- The duct round a pool robot's impeller, and the mouth that throws the water upward.
- Datum: the pump's axis, at the seat of the duct; z up (mm).
- Seat: four posts, 6.4 across, on radius 42 at 45° to the robot's length. Water comes in all round below it.
- Impeller: 64 across, from z 3 to 15. It should run with about 1 mm at its tips. Its shaft ends at z 22.
- The hood closes round the duct at z 34, with an opening 74 across.
- The mouth may stand up to 15 above the hood.
- Flow: at least 10 m³/h. A 5.6 mm test finger must not get in from above.
- Full sun and chlorinated water. 30,000 a year.

The bore is 66 mm at the impeller, with a flared entry. Draft narrows it slightly, so the tips run with 0.8 to 1 mm. Above the hood the collar tapers to 64 mm outside and 58 mm inside. At 10 m³/h the water leaves at about 1 m/s, averaged over the mouth, and its reaction presses the robot down.

The finger decides the grille. Three rings, 7 mm apart and 2 mm thick at the top, leave 5 mm between them, and 5.2 mm remain to the wall. Four bars across the mouth carry the rings. The grille is 7 mm deep, for stiffness, and still ends 16 mm above the shaft.

Duct, collar and grille are one moulding in ASA, which stands the sun. The core fills the duct from below and forms the grille's underside. Four ears, 3 mm thick, sit on the posts. With the hood and the four screws off, the whole duct lifts away and the impeller is free.

The part in FreeCAD (millimetres):

```python
"""Outlet. The pump's duct, with the collar that stands above the hood. Duct."""

import math
import FreeCAD as App
import Part
from FreeCAD import Vector

WALL = 3
DRAFT = 0.6
O, Z = Vector(0, 0, 0), Vector(0, 0, 1)
SMALL_CLEAR = 3.2
DUCT_Z, DUCT_BORE, COLLAR_D, COLLAR_TOP_D, COLLAR_Z, COLLAR_TOP = 196, 66, 73, 64, 230, 241.5
POST_R = 42
GRILLE_RINGS = (9, 16, 23)


def turned(points):
    """A solid of revolution about Z, from its half section (r, z)."""
    section = [Vector(r, 0, z) for r, z in points]
    return Part.Face(Part.makePolygon(section + section[:1])).revolve(O, Z, 360)


r, bore, top = COLLAR_D / 2, DUCT_BORE / 2, COLLAR_TOP_D / 2
shoulder, crown = COLLAR_Z - DUCT_Z, COLLAR_TOP - DUCT_Z

# Grille: bars with draft, and rings
root = 1
tip = root - 7 * math.tan(math.radians(DRAFT))
section = [Vector(-r, y, z) for y, z in [(-tip, crown - 7), (tip, crown - 7), (root, crown), (-root, crown)]]
bar = Part.Face(Part.makePolygon(section + section[:1])).extrude(Vector(COLLAR_D, 0, 0))
bars = [bar.rotated(O, Z, angle) for angle in (0, 45, 90, 135)]
rings = [turned([(k - 0.9, crown - 7), (k + 0.9, crown - 7), (k + 1, crown), (k - 1, crown)]) for k in GRILLE_RINGS]
grille = bars[0].multiFuse(bars[1:] + rings).removeSplitter()
grille = grille.common(turned([(0, shoulder), (r - 1.5, shoulder), (top - 1.5, crown), (0, crown)]))

# Ears for the posts
inner, outer, half = POST_R - 4, POST_R, 4.5
slot = Part.Wire([
    Part.LineSegment(Vector(inner, -half, 0), Vector(outer, -half, 0)).toShape(),
    Part.Arc(Vector(outer, -half, 0), Vector(outer + half, 0, 0), Vector(outer, half, 0)).toShape(),
    Part.LineSegment(Vector(outer, half, 0), Vector(inner, half, 0)).toShape(),
    Part.Arc(Vector(inner, half, 0), Vector(inner - half, 0, 0), Vector(inner, -half, 0)).toShape(),
])
ear = Part.Face(slot).extrude(Vector(0, 0, WALL))
ear = ear.cut(Part.makeCylinder(r, WALL + 2, Vector(0, 0, -1)))
ear = ear.cut(Part.makeCylinder(SMALL_CLEAR / 2, WALL + 2, Vector(POST_R, 0, -1)))
ears = [ear.rotated(O, Z, angle) for angle in (45, 135, 225, 315)]

outlet = turned([(bore + 1.2, 0), (r + 0.5, 0), (r, shoulder), (top + 0.3, crown - 1), (top - 0.9, crown), (top - 2.8, crown), (bore - 0.4, shoulder - 0.6), (bore, 2.5)])
outlet = outlet.multiFuse([grille] + ears).removeSplitter()

result = outlet
Part.show(result)
```
